Each channel of our 16-channel pipette ends in a fitting that takes a disposable snap-on tip and leads air to it. Heights are from its lower end.

Tip joint: sealing nose Ø2.4 mm, shank Ø3.1, snap ridge Ø3.3 at 6.5 mm. A tip pushes up with 2.5 N when loaded and may pull down as hard when thrown off, many times daily.

The fitting drops from above into a socket that opens from Ø3.36 mm at 14 mm to Ø3.63 at 28.6, then steps to Ø4.06. Neighbours are 4.5 mm apart. A soft gasket, 1.5 mm thick, lies over the socket at 29.5 mm. A ring bead, Ø1.8 inside and Ø2.6 outside, presses it down to 1.15 mm above that level; this must seal the air path.

Service must be able to renew a single fitting, in any rotation. It meets ethanol and sample vapour. Yearly need: 48,000.

A worn joint should cost one small piece, so the fitting is loose and is held only by the gasket, which must bear the 2.5 N push: to be tested. Its Ø3.3 ridge passes the socket's Ø3.36 mouth. The spigot follows the socket's taper with 0.03 mm of play a side, and a Ø4 brim takes the downward pull.

The brim stands 0.1 mm above the gasket's seat. The bead therefore squeezes the rubber by 0.45 mm there, 30%, and the seal forms on the fitting itself.

The bore is Ø0.8 up to 6.8 mm, which leaves 0.8 mm of wall in the nose and 1.25 mm at the ridge. Above that it opens from Ø1.4 to Ø1.8, for a stiffer core pin.

Moulded PVDF is tough enough for repeated snapping and resists ethanol. The gate sits on a flat cut 0.5 mm into the brim, so its stub clears the socket; 0.6 mm of sealing face remains there.

The part in OpenSCAD (millimetres):

```openscad
// Tip fitting. It drops into the manifold from above and can be renewed; the gasket seals on its brim and holds it down.

$fn = 96;

NOSE_D = 2.4;
NOSE = 2.5;
SHANK_D = 3.1;
RIDGE_D = 3.3;
RIDGE_Z = 6.5;
KEEL_Z = 14;
SPIGOT_D = [3.3, 3.57];
BRIM_D = 4;
BRIM = 1;
BRIM_PROUD = 0.1;
FITTING_BORE = [0.8, 1.4, 1.8];
BORE_STEP_Z = 6.8;
GATE_FLAT = 0.5;  // on the brim, so that what is left of the gate stays clear of the socket
PLATE_T = 2.5;
MANIFOLD_Z = 27;
SEAT_Z = MANIFOLD_Z + PLATE_T;
eps = 0.01;

nose = NOSE_D / 2;
shank = SHANK_D / 2;
tip = FITTING_BORE[0] / 2;
low = FITTING_BORE[1] / 2;
high = FITTING_BORE[2] / 2;
top = SEAT_Z + BRIM_PROUD;

// From the nose up to the underside of the brim.
module body() {
    rotate_extrude()
        polygon([
            [0, 0],
            [nose - 0.25, 0],
            [nose - 0.05, 0.4],
            [nose, NOSE],
            [shank - 0.1, NOSE + 0.6],
            [shank - 0.05, RIDGE_Z - 0.7],
            [RIDGE_D / 2, RIDGE_Z],
            [shank, RIDGE_Z + 0.4],
            [SPIGOT_D[0] / 2, KEEL_Z],
            [SPIGOT_D[1] / 2, top - BRIM],
            [0, top - BRIM]
        ]);
}

// The brim with its gate flat, on a root that sits inside the spigot.
module brim() {
    difference() {
        rotate_extrude()
            polygon([
                [0, top - 2 * BRIM],
                [SPIGOT_D[0] / 2, top - 2 * BRIM],
                [SPIGOT_D[1] / 2, top - BRIM],
                [BRIM_D / 2, top - BRIM],
                [BRIM_D / 2, top],
                [0, top]
            ]);
        translate([-BRIM_D / 2, BRIM_D / 2 - GATE_FLAT, top - BRIM - eps])
            cube([BRIM_D, BRIM_D / 2 + GATE_FLAT, BRIM + 2 * eps]);
    }
}

module bore() {
    rotate_extrude()
        polygon([
            [0, -eps],
            [tip, -eps],
            [tip, BORE_STEP_Z],
            [low, BORE_STEP_Z + 0.4],
            [high, top],
            [high, top + eps],
            [0, top + eps]
        ]);
}

module fitting() {
    difference() {
        union() {
            body();
            brim();
        }
        bore();
    }
}

fitting();
```
